A 2 kg cleaning robot runs into skirting boards and chair legs at 0.27 m/s many times a day, and needs a soft piece on its bumper that touches first and leaves no marks. The bumper is a half circle of hard plastic, 61 mm high, with a radius of 164.5 mm at its lower edge, from where it leans in by 2.5 degrees; its ends move back 4 mm toward a fixed wall, and their lower corners are rounded by 3 mm. The soft piece is glued to the bumper's outer wall. The yearly need is 100,000, and the whole robot must stay within 370 mm across.

To touch first, the strip has to stand out beyond the bumper's widest place, which is its lower edge. A band 7.5 mm high, from 8 to 15.5 mm above that edge, stands 2.2 mm proud of the wall. Its greatest radius, 166.4 mm, is 1.9 more than anything hard behind it, and adds little to the robot's width.

Below the band, a thin apron of 0.9 to 1.3 mm runs down to 0.5 mm above the edge. It doubles the height of the face that lies on the bumper, and covers the wall where low edges would scratch it. The band's upper corner is rounded by 0.8 mm.

I choose EPDM, pressed in the bumper's own curve and lean, so that it lies on the wall without being forced. It must be a non-marking grade, filled with silica: the carbon black in common EPDM can rub off on white paint. Glue holds poorly on bare EPDM, so the inner face is cleaned and primed before it is glued. The strip spans 162.5 degrees and ends 25 mm short of each end, clear of the moving gap and the rounded corners. Those last stretches stay bare.

The part in OpenSCAD (millimetres):

```openscad
// Bumper strip. A proud band over a flat apron.
//
// The origin lies on the bumper's axis at floor level, 19 mm below the bumper's lower edge; z points up, and the robot drives toward -x.

$fn = 360;

BODY_R = 164.5;
LOW = 19;
LEAN = 2.5;
EDGE = 0.5;
STRIP_TOP = 34.5;
STRIP_CREST = 27;
STRIP_PROUD = 2.2;
STRIP_FOOT = 0.9;
STRIP_ARC = 162.5;
STRIP_ROUND = 0.8;

function wall_r(z) = BODY_R - (z - LOW) * tan(LEAN);

// Revolves (r, z) points about z, with the arc's middle at the given angle.
module turned(points, arc = 360, middle = 180) {
    rotate([0, 0, middle - arc / 2])
        rotate_extrude(angle = arc)
            polygon(points);
}

foot = LOW + EDGE;
step = STRIP_CREST - 0.2;

// Centre of the rounded upper corner, tangent to the leaning face and the top.
round_z = STRIP_TOP - STRIP_ROUND;
round_r = wall_r(round_z) + STRIP_PROUD - STRIP_ROUND / cos(LEAN);
round_steps = 16;

turned(concat(
    [
        [wall_r(foot), foot],
        [wall_r(foot) + STRIP_FOOT, foot],
        [wall_r(foot) + STRIP_FOOT + 0.1, step],
        [wall_r(STRIP_CREST) + STRIP_PROUD, STRIP_CREST]
    ],
    [
        for (i = [0 : round_steps])
            let (a = LEAN + (90 - LEAN) * i / round_steps)
                [round_r + STRIP_ROUND * cos(a), round_z + STRIP_ROUND * sin(a)]
    ],
    [[wall_r(STRIP_TOP), STRIP_TOP]]
), arc = STRIP_ARC);
```
